Ahead of a spraying drone's front crossbeam, this frame carries its flight electronics. The datum is the crossbeam's front face at mid-height: x forward, y sideways, z up. M5 screws come through that face at y ±50, z ±27. A 0.52 kg radar, its axis at x = 196, closes the front at x = 150, with a tongue 105.9 mm wide and M4 threads at x = 142, z = -15 and 12. The flight controller, 89 mm wide, stands inside on M3 dampers at x = 38 and 98, y ±40.5. Under the frame, at z = -35, a small radar takes M4 screws at x = 35 and 101, y = 0, and its lead enters at x = 68, y = 41.5, through a grommet for an 8 mm hole. A hood rests at z = 45, with M4 screws at x = 125, y ±66. It flies in rain and gets knocked. 5,000 a year.

One constant section can offer metal for all these fixings, so the frame is a single extruded channel. Bent sheet would need separate blocks for the long M5 threads. I take 6063-T6, which extrudes well in thin walls, saw it to 150 mm and drill it in a jig.

The channel is open at the top, so the controller drops in. Its side walls are 2 mm and stand 106.6 mm apart, which gives the radar's tongue 0.7 mm of play. An extruded width of this size varies by some 0.6 mm either way, so at 106 mm, with only 0.1 mm of play, many frames would pinch the tongue. The radar's screws draw the walls in. Four screw ports run along the side walls and take 20 mm of M5 thread. They leave 92 mm between them, enough for the 89 mm controller. Under each lower port the section is solid from y = ±48 out to the wall, which still clears the lead's grommet. Left open, there would be a slot 1 mm high and 7.3 mm deep above the floor. The die's tongue there would soon break, as a depth of about three times the width is the usual limit.

The floor is 3 mm for the M3 dampers, with a centre land that makes it 4.5 mm under the M4 screws. The top lips turn outward and are 5.5 mm thick, so the hood's screws find thread without nuts. At five times its weight the radar bends the root by about 5 N m, or some 50 N a screw.

The part in build123d (millimetres):

```python
"""Nose frame."""

import math
from build123d import *

PITCH = {3: 0.5, 4: 0.7, 5: 0.8, 6: 1, 8: 1.25}  # ISO 261 coarse
CLEAR = {3: 3.4, 4: 4.5, 5: 5.5, 6: 6.6}  # ISO 273 medium
BEAM_Y = 215
BEAM_W = 70
BEAM_H = 90
SIDE_LAND = 5.5
NOSE_W, NOSE_H, NOSE_L, NOSE_LIP, NOSE_PORTS = 110.6, 80, 150, 72, (100, 54)  # between its walls the radar's tongue has 0.7 of play
HOOD_SCREWS = [(s * x, y) for s in (-1, 1) for x, y in ((66, -375), (79, -BEAM_Y))]
FC = (72, 104, 16)
FC_Y = -318
UP = (0, 0, 1)
DOWN = (0, 0, -1)
PX = (1, 0, 0)
SIDES = (-1, 1)


def tan(degrees):
    return math.tan(math.radians(degrees))


def corners(size, at=(0, 0)):
    return [(at[0] + i * size[0] / 2, at[1] + j * size[1] / 2) for i in SIDES for j in SIDES]


def rect(w, h, r=0, *at):
    with BuildSketch() as sketch:
        with Locations(*(at or [(0, 0)])):
            RectangleRounded(w, h, r) if r else Rectangle(w, h)
    return sketch.sketch


def disc(d, *at):
    with BuildSketch() as sketch:
        with Locations(*(at or [(0, 0)])):
            Circle(d / 2)
    return sketch.sketch


def outline(points, r=0, inset=0):
    """A polygon, drawn in by inset, with its corners rounded."""
    area = sum(a[0] * b[1] - a[1] * b[0] for a, b in zip(points, [*points[1:], points[0]]))
    with BuildSketch() as sketch:
        Polygon(*(points if area > 0 else points[::-1]), align=None)
        if inset:
            offset(amount=-inset, kind=Kind.INTERSECTION)
        if r:
            fillet(sketch.vertices(), r)
    return sketch.sketch


def both_sides(points):
    return [*points, *[(-x, y) for x, y in reversed(points)]]


def pad(sketch, z0, z1, draft=0, on=Plane.XY, mode=Mode.ADD):
    """Extrudes a sketch from z0 to z1 above a plane; with draft it narrows toward z1."""
    solid = extrude(sketch, abs(z1 - z0), dir=UP, taper=draft, mode=Mode.PRIVATE)
    add(on.location * Pos(0, 0, z0) * (solid if z1 > z0 else solid.mirror(Plane.XY)), mode=mode)


def hole(at, along, d, depth, ream=False):
    return {"at": tuple(at), "along": tuple(along), "d": d, "depth": depth, "ream": ream}


def tapped(at, along, size, depth):
    return {"at": tuple(at), "along": tuple(along), "d": round(size - PITCH[size], 1), "depth": depth + 3 * PITCH[size], "tap": size, "tap_depth": depth}


def drill(holes):
    """Drilled holes with their 118 degree points; threads plain, at the major diameter."""
    tools = []
    for h in holes:
        r, depth = h["d"] / 2, h["depth"]
        mouth = [(r, h["tap_depth"]), (h["tap"] / 2, h["tap_depth"]), (h["tap"] / 2, -0.5)] if "tap" in h else [(r, -0.5)]
        if "countersink" in h:
            mouth = [(r, h["countersink"] / 2 - r), (h["countersink"] / 2 + 0.5, -0.5)]
        bit = revolve(Plane.XZ * outline([(0, -0.5), (0, depth + r / tan(59)), (r, depth), *mouth]), Axis.Z, mode=Mode.PRIVATE)
        tools.append(Plane(h["at"], z_dir=h["along"]).location * bit)
    add(tools, mode=Mode.SUBTRACT)


NOSE_FLOOR, NOSE_FROM = BEAM_H / 2 - NOSE_H, -BEAM_Y - BEAM_W / 2
FC_FEET = corners((FC[0] + 9, 60))
TERRAIN_SCREWS = 66
TERRAIN_WAY_X = 41.5
TERRAIN_WAY_D = 8
RADAR_SCREWS = [hole((NOSE_L - 8, s * NOSE_W / 2, z), (0, -s, 0), CLEAR[4], 4) for s in SIDES for z in (-15, 12)]
NOSE_HOLES = [
    *[tapped((0, y, z), PX, 5, 20) for y, z in corners(NOSE_PORTS)], *RADAR_SCREWS,
    *[tapped((NOSE_FROM - y, x, BEAM_H / 2), DOWN, 4, 7) for x, y in HOOD_SCREWS if y != -BEAM_Y],
    *[tapped((NOSE_FROM - FC_Y + y, x, NOSE_FLOOR), UP, 3, 4.5) for x, y in FC_FEET],
    *[tapped((NOSE_FROM - FC_Y + s * TERRAIN_SCREWS / 2, 0, NOSE_FLOOR), UP, 4, 6) for s in SIDES],
    hole((NOSE_FROM - FC_Y, TERRAIN_WAY_X, NOSE_FLOOR), UP, TERRAIN_WAY_D, 3.5)]


def nose_section():
    side, top = NOSE_W / 2, BEAM_H / 2
    with BuildSketch() as section:
        add(outline([*both_sides([(side, NOSE_FLOOR), (side, top - SIDE_LAND), (NOSE_LIP, top - SIDE_LAND), (NOSE_LIP, top), (side - 2, top), (side - 2, NOSE_FLOOR + 3)])], 1))
        add(rect(8.8, 8, 2, *corners((NOSE_PORTS[0] + 0.8, NOSE_PORTS[1]))))
        add(rect(6, 3, 0, *[(s * 51, NOSE_FLOOR + 3.5) for s in SIDES]))  # no slender slot under the lower ports
        add(rect(10, 4, 1, (0, NOSE_FLOOR + 2.5)))  # land for the terrain radar's screws
        add(disc(4.2, *corners(NOSE_PORTS)), mode=Mode.SUBTRACT)
    return section.sketch


section = nose_section()
x0 = 0
x1 = NOSE_L
holes = NOSE_HOLES

with BuildPart() as part:
    pad(section, x0, x1, on=Plane.YZ)
    drill(holes)

result = part.part
```
